Inside a harmonic reducer this part springs a thin ball bearing into an oval and turns it at 2,000 rpm, with up to 1.1 Nm for a moment. The bearing is 30.3 mm in the bore, 41.72 mm outside and 5 mm wide, keeps 0.01 mm of internal clearance, and has an inner ring 32.4 mm across. It runs in a flexible cup with a 41.73 mm bore, which must rise 0.27 mm over the balls on the long axis. Its mid-plane is the datum. From the front, a motor hub with a 15 mm spigot bolts on with four M3 screws on a 21 mm circle; it pushes the bearing into the cup and later draws it out again. Behind, a clamp ring that turns slowly the other way ends 4.1 mm from the datum. Greased, 3,000 a year.

The lift has to make up for the play as well as move the cup: 0.27 mm, plus half of the 0.01 mm in the cup and half of the 0.01 mm in the bearing, gives 0.28 mm. On a mean diameter of 30.315 mm, a 0.015 mm press, the ellipse measures 30.875 by 29.755 mm. The press puts about 100 MPa of hoop stress in the inner ring.

A shoulder 0.6 mm high and 0.6 mm thick stands behind the bearing. It pushes the bearing out with the motor when that is withdrawn, and stays below the inner ring's outside. The cam then ends 3.1 mm behind the datum, 1.0 mm short of the clamp ring.

The balls roll on the bearing's own ring, so the cam needs no hardening and C45 is enough. It is turned with a stub to hold it by. Oval, shoulder and bore are finished in one set-up, which keeps the wave centred on the motor. The M3 threads run through the full 5.6 mm.

The part in CadQuery (millimetres):

```python
"""Cam."""

import cadquery as cq

EDGE = 0.3  # chamfer on rims, pilots and seats
MODULE = 0.27
LIFT = MODULE  # of the cup over the balls, out on the long axis and in on the short one; it flares, from 0.20 at the band's back to 0.36 at its mouth
CUP_BORE = 41.73
CAM_D, OUTER_RING_D = 30.3, 41.72
WAVE_W = 5
WAVE_PLAY = CUP_BORE - OUTER_RING_D  # a slide fit: only the cup's spring grips the ring, and the host's shaft sets its depth
CAM_PRESS = 0.015  # on the mean diameter, 100 MPa of hoop stress in the inner ring
BALL_PLAY = 0.01  # radial clearance that is left on the cam, of 0.025 as bought
OUTER_RING_LIFT = LIFT + WAVE_PLAY / 2  # the lift makes up for both clearances, which lie on the short axis
CAM_LIFT = OUTER_RING_LIFT + BALL_PLAY / 2
CAM_LONG_R = (CAM_D + CAM_PRESS) / 2 + CAM_LIFT
CAM_SHORT_R = (CAM_D + CAM_PRESS) / 2 - CAM_LIFT
CAM_SHOULDER = 0.6  # high and thick; it takes the pull into the cup, and draws the bearing out with the motor
CAM_BORE = 15
CAM_CIRCLE, CAM_HOLES, CAM_THREAD, CAM_SINK_D = 21, 4, 3, 3.5

cam = (
    cq.Workplane("XY")
    .workplane(offset=-WAVE_W / 2)
    .ellipse(CAM_LONG_R, CAM_SHORT_R)
    .extrude(WAVE_W)
    .faces("<Z")
    .workplane()
    .ellipse(CAM_LONG_R + CAM_SHOULDER, CAM_SHORT_R + CAM_SHOULDER)
    .extrude(CAM_SHOULDER)
    .faces(">Z")
    .workplane()
    .hole(CAM_BORE)
)
cam = cam.faces("<Z or >Z").edges().chamfer(EDGE)
cam = (
    cam.faces(">Z")
    .workplane()
    .polarArray(CAM_CIRCLE / 2, 0, 360, CAM_HOLES)
    .cskHole(CAM_THREAD, CAM_SINK_D, 90)
)

result = cam
```
